- Carries a robot's fuses, contactor, relay, diode, converter, safety controller and control board, about 1.1 kg, upright between battery and drive tower.
- Datum: floor and centreline; the panel's back is 126 mm ahead of the rear axle.
- Two frame uprights behind it have M4 rivet nuts 30 mm to each side, 199 and 452 mm high. The welded frame holds ±1 mm.
- Room: the body's opening is 224 mm wide, and leads up to 6 mm thick must pass both side edges. Nylon edging, 1 mm thick, covers these edges from 340 to 456 mm high. The deck's underside is 516 mm high, but out to some 48 mm from the centreline the frame's top plate lies under it, with its underside at 510 mm; leads cross over the panel's top edge there. The tyres, 127 mm in radius, begin 89 mm from the centreline.
- Two removable plates slide in from behind. Each ends in a tongue, 3 × 30 mm, standing 41 to 44 mm from the centreline and centred 415 mm high; the panel must steady it.
- Units are screwed on from the front with M3, through 2 mm feet. 40 a year.

1. *Outline.* 200 mm of width leaves 12 mm a side for the leads, and 11 mm beside the edging. The panel runs from 190 to 462 mm high. At its lower edge the tyres reach 110 mm ahead of the axle, so they stay 16 mm behind it; lower down they would come closer. Above it, 48 mm remain for leads under the frame's top plate, and 54 mm farther out, under the deck.
2. *Sheet.* Flat 5052, 3 mm thick, laser-cut. An M3 × 5 screw passes a 2 mm foot and holds on the full 3 mm, six turns. Eighteen M3 threads take the units, the board's standoffs and a holder for the leads at the top edge from the front, since the back is out of reach once the panel is fitted.
3. *Mounting.* Four 5 mm holes give each M4 screw 0.5 mm a side, so two together take up 1 mm of error between the uprights.
4. *Tongue slots.* Each is 4.2 × 30.4 mm: close in height, with a little room sideways. The tongue slides in blind and needs no screw at its far end.
5. *Edges.* The whole panel is deburred, because leads run past its sides and over its top. Deburring alone doesn't keep a lead from chafing through, so the edging goes on before any lead is laid, and the holder keeps the leads off the top edge.

The model, in build123d:

```python
"""Switch panel. x runs from the centreline to the robot's left, y is the height above the floor, and the front face is z = 0."""

from build123d import *

PLAY = {4: 5, 5: 7, 6: 7}  # wide holes, where a screw meets a weldment
RIVET_NUT_HEAD = 1
TUBE = 20
RAIL_Y = 30
FRAME_HALF = RAIL_Y + TUBE / 2
UPRIGHT_NUT_ZS = (199, 352, 452)
SWITCH_PANEL_T, SWITCH_PANEL_W, SWITCH_PANEL_LOW, SWITCH_PANEL_TOP = 3, 200, 190, 462
FUSE_BLOCK = dict(at=(-38, 315), size=(100, 56, 22), holes=[(-55, 0), (55, 0)], plugs=dict(zip(
    ("board", "switch", "plus", "minus", "safety", "12 V", "frame", "5 V", "charge", "drive"), [(x, y) for y in (21, -21) for x in range(-40, 41, 20)])))
CONTACTOR = dict(at=(62, 303), size=(44, 56, 52), holes=[(-27, 0), (27, 0)], plugs=dict(right=(-12, 18), left=(12, 18), feed=(-12, 0), coil=(12, 0), lamps=(12, -18)))
LAMP_RELAY = dict(at=(70, 238), size=(40, 44, 30), holes=[(0, -27), (0, 27)], plugs=dict(coil=(-10, 12), feed=(10, 12), right=(-10, -12), left=(10, -12)))
CHARGE_DIODE = dict(at=(18, 240), size=(30, 44, 20), holes=[(0, -27), (0, 27)], plugs=dict(battery=(0, 12), socket=(0, -12)))
CONVERTER_12 = dict(at=(-48, 243), size=(74, 74, 32), holes=[(-42, 0), (42, 0)], plugs=dict(supply=(-24, -28), network=(0, -28), computer=(24, -28)))
SAFETY = dict(at=(60, 395), size=(72, 100, 40), holes=[(0, -55), (0, 55)], plugs=dict(zip(
    ("controls", "radars", "panel", "link", "right driver", "right tail", "tail sonar", "hood", "right flank", "right nose", "supply", "contactor", "left driver", "left tail", "left flank", "left nose", "relay"),
    [(x, y) for x in (-22, 0, 22) for y in range(40, -41, -16)])))
COMB_SCREWS = [(u, SWITCH_PANEL_TOP - 8) for u in (-12, 12)]
BOARD_AT = (-38, 400)
BOARD_HOLES = [(x, y) for x in (-55, 55) for y in (-40, 40)]
DRIVER_PLATE_Z = 415
DRIVER_PLATE_T = 3
TONGUE_W = 30
CUT = Mode.SUBTRACT


def shifted(points, by):
    return [(x + by[0], y + by[1]) for x, y in points]


def holes(d, points, plane=Plane.XY, depth=None):
    with Locations(plane), Locations(*points):
        Hole(d / 2, depth)


def screws_of(*units):
    return [p for unit in units for p in shifted(unit["holes"], unit["at"])]


SWITCHGEAR_SCREWS = screws_of(FUSE_BLOCK, CONTACTOR, LAMP_RELAY, CHARGE_DIODE, CONVERTER_12, SAFETY)
BOARD_SCREWS = shifted(BOARD_HOLES, BOARD_AT)
SWITCH_PANEL_HOLES = [(u, z) for u in (RAIL_Y, -RAIL_Y) for z in UPRIGHT_NUT_ZS[::2]]

slot = RIVET_NUT_HEAD + DRIVER_PLATE_T + 0.2
with BuildPart() as panel:
    with BuildSketch():
        with Locations((0, SWITCH_PANEL_LOW)):
            RectangleRounded(SWITCH_PANEL_W, SWITCH_PANEL_TOP - SWITCH_PANEL_LOW, 6, align=(Align.CENTER, Align.MIN))
        with Locations(*[(way * (FRAME_HALF + slot / 2), DRIVER_PLATE_Z) for way in (-1, 1)]):
            Rectangle(slot, TONGUE_W + 0.4, mode=CUT)
    extrude(amount=-SWITCH_PANEL_T)
    holes(PLAY[4], SWITCH_PANEL_HOLES)
    holes(3, SWITCHGEAR_SCREWS + BOARD_SCREWS + COMB_SCREWS)

result = panel.part
```
